Two dosing nozzles travel over a tray of vials on a small carriage, and this part joins them to it. The carriage ends in an upright face 6 mm high; from its middle, x runs outward, y along the travel and z up. It has M3 threads at y = ±4 and 3 mm dowels at y = ±9.5 that stand out 4 mm. The nozzles are 9.94 mm thick and 46 long, with a collar at the top; they stand upright at x = 6.5, y = ±17.5, and users reset their height by up to 24 mm. A sensor's steel flag must lie at x = 5, level, with its front edge at y = 25 and M3 screws at y = 31.5, z = -4.5 and 6.5. Vials pass at z = -24. A needle may be knocked sideways with 10 N, 45 mm below the middle. Yearly: 200.

The two nozzles must keep their 35 mm spacing and stay parallel, so both sit in one milled 6061 block, in 10 mm bores. The block is 50 long, 26 high and 18 thick. The height gives each nozzle a long seat at every setting, and the underside still passes about 10 mm above the vials.

An M4 set screw from the outer side holds each nozzle. On that side 6.5 mm of metal remains for its thread; towards the carriage the wall is only 1.5 mm.

The dowels set the position, and two counterbored M3 screws pull the block on. A knock of 10 N at 45 mm works on half the 6 mm face: 10 × 45 / 3 = 150 N, shared by two screws.

At one end the block thins to a 5 mm tail that carries the flag. The shoulder at y = 25 bears on the flag's edge and keeps it level while its screws are tightened.

CAD program (build123d, mm):

```python
"""Needle holder. The middle of the carriage's face lies at (-17, 0, -22.5) here, and outward is -x; y and z run as in the brief."""

from build123d import *

UP = (0, 0, 1)
LEFT = (-1, 0, 0)
RIGHT = (1, 0, 0)
BACK = (0, 1, 0)
ORIGIN = (0, 0, 0)
CUT = Mode.SUBTRACT


def pair(middle, pitch):
    return middle - pitch / 2, middle + pitch / 2


def grid(xs, ys, zs):
    """All points of a pattern; each coordinate is one value or several."""
    xs, ys, zs = [v if isinstance(v, (list, tuple)) else [v] for v in (xs, ys, zs)]
    return [(x, y, z) for x in xs for y in ys for z in zs]


CLEAR = {3: 3.4, 4: 4.5, 5: 5.5, 6: 6.6}
CBORE = {3: 6.5, 4: 8, 5: 10, 6: 11}
SINK = {3: 3.5, 4: 4.5, 5: 5.5, 6: 6.5}
EDGE = 0.5  # broken edges and lead-ins
SMALL_DOWEL = (3, 8)
DOWEL_PLAY = 0.1
ROW_PITCH = 35
SKIN = 1.5
BLOCK_H = 13
BUFFER_L = 10
COVER_ZS = (-30, 16)
FLOOR_SPACER_L = 12
Y_RAIL_Z = COVER_ZS[0] + SKIN + FLOOR_SPACER_L + BUFFER_L
SLED_T = 6
SLED_LEFT = -17
SLED_TOP = Y_RAIL_Z - BLOCK_H
HOLDER_LEFT, HOLDER_L, HOLDER_TAIL, HOLDER_ZS = -35, 50, 12, (-36, -10)
HOLDER_SCREW_YS, HOLDER_DOWEL_YS, HOLDER_SCREW_Z, NOZZLE_SCREW_Z = pair(0, 8), pair(0, 19), SLED_TOP - SLED_T / 2, -23
NOZZLE_X = -23.5
NOZZLE_YS = pair(0, ROW_PITCH)
NOZZLE_D = 10
FLAG_X, FLAG_SCREW_Y, FLAG_SCREW_ZS = -22, 31.5, (-27, -16)


def spot(point, way=UP, x=None):
    return Plane(origin=point, x_dir=x or (BACK if way[0] else RIGHT), z_dir=way).location


def spots(way, points, *frames, x=None):
    return [frame * spot(p, way, x) for frame in frames or [Pos()] for p in points]


def block(xs, ys, zs, mode=Mode.ADD):
    with Locations((min(xs), min(ys), min(zs))):
        Box(*[abs(b - a) for a, b in (xs, ys, zs)], align=Align.MIN, mode=mode)


def hole(d, depth, way=UP, points=(ORIGIN,), lead=0):
    with Locations(*spots(way, points)):
        Cylinder(d / 2, depth, align=(Align.CENTER, Align.CENTER, Align.MAX), mode=CUT)
        if lead:
            Cone(d / 2, d / 2 + lead, lead, align=(Align.CENTER, Align.CENTER, Align.MAX), mode=CUT)


def counterbored(m, depth, way, points):
    hole(CLEAR[m], depth, way, points)
    hole(CBORE[m], SINK[m], way, points)


low, top = HOLDER_ZS
with BuildPart() as holder:
    block((HOLDER_LEFT, SLED_LEFT), pair(0, HOLDER_L), HOLDER_ZS)
    block((FLAG_X, SLED_LEFT), (0, HOLDER_L / 2 + HOLDER_TAIL), HOLDER_ZS)
    hole(NOZZLE_D, top - low, UP, grid(NOZZLE_X, NOZZLE_YS, top), lead=EDGE)
    hole(4, NOZZLE_X - HOLDER_LEFT, LEFT, grid(HOLDER_LEFT, NOZZLE_YS, NOZZLE_SCREW_Z))
    counterbored(3, SLED_LEFT - HOLDER_LEFT, LEFT, grid(HOLDER_LEFT, HOLDER_SCREW_YS, HOLDER_SCREW_Z))
    hole(SMALL_DOWEL[0] + DOWEL_PLAY, SMALL_DOWEL[1] / 2 + 1, RIGHT, grid(SLED_LEFT, HOLDER_DOWEL_YS, HOLDER_SCREW_Z), lead=EDGE)
    hole(3, SLED_LEFT - FLAG_X, LEFT, grid(FLAG_X, FLAG_SCREW_Y, FLAG_SCREW_ZS))

result = holder.part
```
